After a robot arm has been bolted down through a 166 mm round opening in a cabinet panel, the gap round it must be closed against fingers and dropped things. This part and its twin do that.

Everything is centred on the arm's axis. The arm's lowest joint turns inside the opening. It is 108 mm across at the panel's face, 110 mm at 1.5 mm above it, and wider further up. A fixed trim ring, 2 mm thick with a 182 mm bore, lies on the panel. The panel is curved one way to a radius of 1,093.5 mm. At the front, from 85 mm off the axis, it also rounds down at a radius of 66 mm.

A technician has to clear the opening without dismantling the arm, and without tools. Nothing may rub on the joint. 400 pieces a year.

The arm is already standing when the gap is closed, so a full ring could not be put on. Two halves slide in from either side and meet on a diameter with a 0.3 mm gap.

Each is 1.5 mm black ABS sheet, laser cut and bent hot to the panel's curve so that it lies flat on its tape. ABS flexes without cracking when a technician peels it off.

The gaps along the edges are 0.3 to 2.4 mm and let no fingertip under, so two bare halves could not be peeled off without tools. One half of each pair therefore has a pull tab: a strip of 0.1 mm polyester film, 15 mm wide, bonded 15 mm deep under the straight edge. It sits at the front end, where the tape holds least, 65 to 80 mm off the axis, so that all of it lies within the 166 mm opening and clear of the panel. It comes up through the 0.3 mm gap and folds back 12 mm over its own half. Even if it springs upright it reaches only 13.6 mm above the panel, and the arm swings over it at 14.7 mm. A pull on it shears its own bond but peels the tape, so the tape lets go first. With that half off, a hand reaches under the other.

The outside diameter of 181 mm leaves 0.5 mm all round inside the trim ring. It also gives a 7.5 mm wide land on the panel, outside the 166 mm opening, and that is where the tape holds. At the very front the panel rounds down under the outer 5 mm of that land, so the rim stands up to 0.2 mm clear there and the tape holds on the inner 2 mm only.

The bore is 113 mm. The joint measures 110 mm at the collar's upper face, so 1.5 mm stays free at front and rear. At the sides the collar follows the panel down to where the joint is 108 mm across, and 2.4 mm stays free: enough not to rub, too little for a finger. Thicker sheet would leave less, because the joint widens upward.

CAD program (CadQuery, mm):

```python
"""Collar half. Two of them close the opening round the arm, inside the trim ring; they peel off to let the arm's foot out."""

import cadquery as cq

PORT_D = 108
SEAM_Y = 162
CROWN = 12  # how far the panel's curve falls over SEAM_Y to each side
RING_D = 200
RING_W = 9
COLLAR_T = 1.5
GLUE_LINE = 0.15

TAPE = 0.05  # under the ring and the collar
CROWN_R = SEAM_Y ** 2 / (2 * CROWN) + TAPE
COLLAR_D, COLLAR_BORE = RING_D - 2 * RING_W - 1, PORT_D + 5


def crowned_ring(outer, bore, thick):
    """Lies on the panel, bent to its curve."""
    strip = (
        cq.Workplane("YZ", origin=(-outer, 0, TAPE - CROWN_R))
        .circle(CROWN_R + thick)
        .circle(CROWN_R)
        .extrude(2 * outer)
    )
    ring = cq.Workplane("XY", origin=(0, 0, -30)).circle(outer / 2).circle(bore / 2).extrude(40)
    return strip.intersect(ring)


# One half of each pair also gets a pull tab of 0.1 film under its straight edge; like the tape, it is stuck on and not drawn.
other_half = (
    cq.Workplane("XY")
    .box(2 * RING_D, RING_D + GLUE_LINE, 40, centered=False)
    .translate((-RING_D, -RING_D, -30))
)
collar = crowned_ring(COLLAR_D, COLLAR_BORE, COLLAR_T).cut(other_half)

result = collar
```
